Please design the uppermost plate in a serving robot's base. It holds the control electronics and keeps four pillars in place. Positions are x across, y rearward, in mm.

- Pillars, 16 across with M8 threads: (±115, -230) and (±115, 105).
- Two steel rails, 30 wide, lie on it fore and aft over the pillars. Their screws pass through into the pillars, so the figure's load goes straight down. Between the rails a steel cross tube, 80 wide, carries the figure's mast; it lies on the plate from y = -50 to 30.
- Main board, 156 x 86, on press-in spacers of 4.2 mm: (±73, -154) and (±73, -230).
- Radio, 45 g, M4: (-72, -67) and (-72, -129). Voice unit, 80 g, M4: (68, -62) and (68, -134).
- A cable bundle in a 32 mm grommet: (0, -110).
- Breakers and relays stand on the deck below, x ±72, y 35 to 115. Their leads rise past this plate, and a hand reaches them from behind.

200 a year, dry.

The figure's load goes through the rails into the pillars, so this plate is only clamped between them and carries light boards. Laser-cut 6061-T6 of 3 mm is enough, and its M4 threads still have four turns for units under 100 g.

It measures 266 x 371 mm, which leaves 18 mm round each pillar's centre. The rails lie on it along their whole length.

From y = 30 backward the middle is cut away, 194 mm wide. That leaves two legs, 36 wide, to the rear pillars. The breakers below are open from above and behind, and their leads rise without grommets.

Two windows of 130 x 60 take out weight, one under the main board and one behind the cable hole. The strip between them carries the grommet and the radio's and voice unit's screws. Threads are tapped in a jig after cutting; corners have 12 mm radii.

CAD program (build123d, mm):

```python
"""Top deck."""

from build123d import *

SIDES = (1, -1)  # the robot's left, then its right
CLEAR = {3: 3.4, 4: 4.5, 5: 5.5, 6: 6.6, 8: 9}  # ISO 273 clearance holes
AXLE_Y = -252
WHEEL_W = 32
TRACK = 360
HUB_BOSS_L = 3
COLLAR_L = 5
GEARHEAD_OFFSET = 15
GEARHEAD_X = TRACK / 2 - WHEEL_W / 2 - HUB_BOSS_L - COLLAR_L
MOTOR_Y = AXLE_Y + GEARHEAD_OFFSET
CARRIER_T = 4
CARRIER_X = GEARHEAD_X + CARRIER_T
ROD_X = 24
ROD_Y = 62
RODS = [(s * (CARRIER_X - ROD_X), MOTOR_Y + t * ROD_Y) for s in SIDES for t in SIDES]
MOUNTS = [(s * (CARRIER_X - ROD_X), AXLE_Y) for s in SIDES]
PILLAR_X, PILLAR_Y, LOWER_PILLAR_Y = 115, (-230, 105), -140  # PILLAR_Y: front and rear pillars under this plate; LOWER_PILLAR_Y: front pillars under the deck below
PILLARS, LOWER_PILLARS = ([(s * PILLAR_X, y) for y in (front, PILLAR_Y[1]) for s in SIDES] for front in (PILLAR_Y[0], LOWER_PILLAR_Y))
TOWER_Y, TOWER_L = sum(PILLAR_Y) / 2, PILLAR_Y[1] - PILLAR_Y[0]
TOP_DECK_T = 3
DECK_MARGIN = 18
MAST = (30, 80)
MAST_Y = -10
MAST_BACK = MAST_Y + MAST[1] / 2
GROMMET_HOLE = 32
LOOM_AT = (0, -110)
MOTOR_LOOM_AT = (70, -145)
MOTOR_LOOMS = [(s * MOTOR_LOOM_AT[0], MOTOR_LOOM_AT[1]) for s in SIDES]
EAR = 12
DRIVER, DRIVERS = (75, 110, 33), [(s * 62, -55) for s in SIDES]
MODULES = {"radio": ((40, 50, 18), (-72, -98)), "voice": ((50, 60, 24), (68, -98))}
BOARD = (156, 86)
BOARD_Y = -192
BOARD_SCREWS = (146, 76)
STANDOFF_D = 4.2


def square_points(width, length, x=0, y=0):
    return [(x + s * width / 2, y + t * length / 2) for t in SIDES for s in SIDES]


MODULE_SCREWS = [(x, y + s * (size[1] + EAR) / 2) for size, (x, y) in MODULES.values() for s in SIDES]
STANDOFFS = square_points(*BOARD_SCREWS, 0, BOARD_Y)
TOP_DECK_TAPS = {4: MODULE_SCREWS}
DECK_GROMMETS = [LOOM_AT, *MOTOR_LOOMS]


def deck_outline(middle):
    with BuildSketch() as outline:
        with Locations((0, TOWER_Y)):
            Rectangle(2 * (PILLAR_X + DECK_MARGIN), TOWER_L + 2 * DECK_MARGIN)
        if middle:
            with Locations((0, MOTOR_Y)):
                Rectangle(2 * (RODS[0][0] + DECK_MARGIN), 2 * (ROD_Y + DECK_MARGIN))
        else:
            with Locations((0, MAST_BACK)):
                Rectangle(2 * (PILLAR_X - DECK_MARGIN), TOWER_L, align=(Align.CENTER, Align.MIN), mode=Mode.SUBTRACT)
        fillet(vertices(), 10 if middle else 12)
        if middle:
            with Locations(*DRIVERS):
                RectangleRounded(DRIVER[0] - 16, DRIVER[1] - 20, 12, mode=Mode.SUBTRACT)
            with Locations((0, MOTOR_Y)):
                RectangleRounded(150, 110, 12, mode=Mode.SUBTRACT)
        else:
            for y, depth in ((BOARD_Y, BOARD[1] - 26), (MAST_Y - 10, MAST[1] - 20)):
                with Locations((0, y)):
                    RectangleRounded(BOARD[0] - 26, depth, 12, mode=Mode.SUBTRACT)
        for d, points in ((CLEAR[8], PILLARS + (LOWER_PILLARS[:2] + MOUNTS) * middle), (GROMMET_HOLE, DECK_GROMMETS if middle else [LOOM_AT])):
            with Locations(*points):
                Circle(d / 2, mode=Mode.SUBTRACT)
    return outline.sketch


outline = deck_outline(False)
thickness = TOP_DECK_T
drilled = {**TOP_DECK_TAPS, STANDOFF_D: STANDOFFS}

with BuildPart() as part:
    extrude(outline, amount=thickness)
    for d, points in drilled.items():
        with Locations(*points):
            Hole(d / 2)

result = part.part
```
